A wall-climbing toy runs on two driven wheels with silicone tyres, and this is the wheel without its tyre. The steel axle has a knurled 2.0 mm seat, 6.2 mm long, that begins at the shoulder of a 2.4 mm shank. A cam on the shank must end up flush with that shoulder, and fitting the wheel should push it there. The tyre is 4.4 mm wide and 16 mm inside, with a central groove 0.5 mm deep, 1.0 mm wide at its floor and 1.6 at its mouth; it needs about 6% stretch to grip, and its middle runs 4.2 mm out from the shoulder. Each wheel carries up to 1.4 N and 25 mN m at stall. Every gram hurts climbing. 400,000 a year.

Six per cent of stretch on a 16 mm tyre asks for a 17 mm rim. A ridge round the middle fills the tyre's groove, so side forces in a turn can't walk the tyre off. The mould parts on this ridge, where the tyre hides the line.

The hub is 6.4 mm long and stands 2 mm proud of the rim on the inner side. Its end face, about 3.9 mm across, meets the axle's shoulder and the cam together, so one press stroke seats both. It reaches 0.2 mm past the axle's end, which leaves no steel sticking out.

Stall torque means 25 / 1.0 = 25 N at the seat; a 1.96 mm bore over the knurl takes it. Acetal holds such a press well.

To save mass, rim and web are 1 mm thick, and five 3.6 mm holes leave spokes 2 mm wide at their narrowest. For 1.4 N that is ample. The central web keeps the rim from tipping.

The model, in CadQuery:

```python
"""Wheel. z = 0 is its outer face and z runs inboard; the hub meets the axle's shoulder at z = 6.4."""

import cadquery as cq

WALL = 1.0
PIVOT_Y = 22
PRESS = 0.04
TYRE_W = 4.4
TYRE_Y = 25.4
RIM_D = 17
CAM_W = 2.8
HUB_Y = PIVOT_Y + CAM_W / 2                                        # the wheel's hub meets the axle's shoulder and the cam
WHEEL_SEAT_D = 2


def bored(d, z0, z1):
    """A bore with a lead-in at both ends, to be taken from a hub."""
    step = 0.3
    return (
        cq.Workplane("XZ")
        .polyline([(0, z0), (d / 2 + 0.12, z0), (d / 2, z0 + step), (d / 2, z1 - step), (d / 2 + 0.12, z1), (0, z1)])
        .close()
        .revolve(360, (0, 0, 0), (0, 1, 0))
    )


def rim_profile(r):
    """The rim's tread from one face to the other, with the ridge that keeps the tyre on."""
    return [(r, 0), (r, TYRE_W / 2 - 0.8), (r + 0.5, TYRE_W / 2 - 0.5), (r + 0.5, TYRE_W / 2 + 0.5), (r, TYRE_W / 2 + 0.8), (r, TYRE_W)]


HUB_L = TYRE_Y + TYRE_W - HUB_Y

r, web0, web1 = RIM_D / 2, (TYRE_W - WALL) / 2, (TYRE_W + WALL) / 2
wheel = (
    cq.Workplane("XZ")
    .polyline([(0, 0), (2, 0), (2.05, web0), (r - 1, web0), (r - 0.95, 0), *rim_profile(r), (r - 0.95, TYRE_W), (r - 1, web1), (2.05, web1), (1.95, HUB_L), (0, HUB_L)])
    .close()
    .revolve(360, (0, 0, 0), (0, 1, 0))
    .cut(bored(WHEEL_SEAT_D - PRESS, 0, HUB_L))
)
holes = cq.Workplane("XY").workplane(offset=web0).polarArray(4.8, 0, 360, 5).circle(1.8).extrude(WALL)

result = wheel.cut(holes)
```
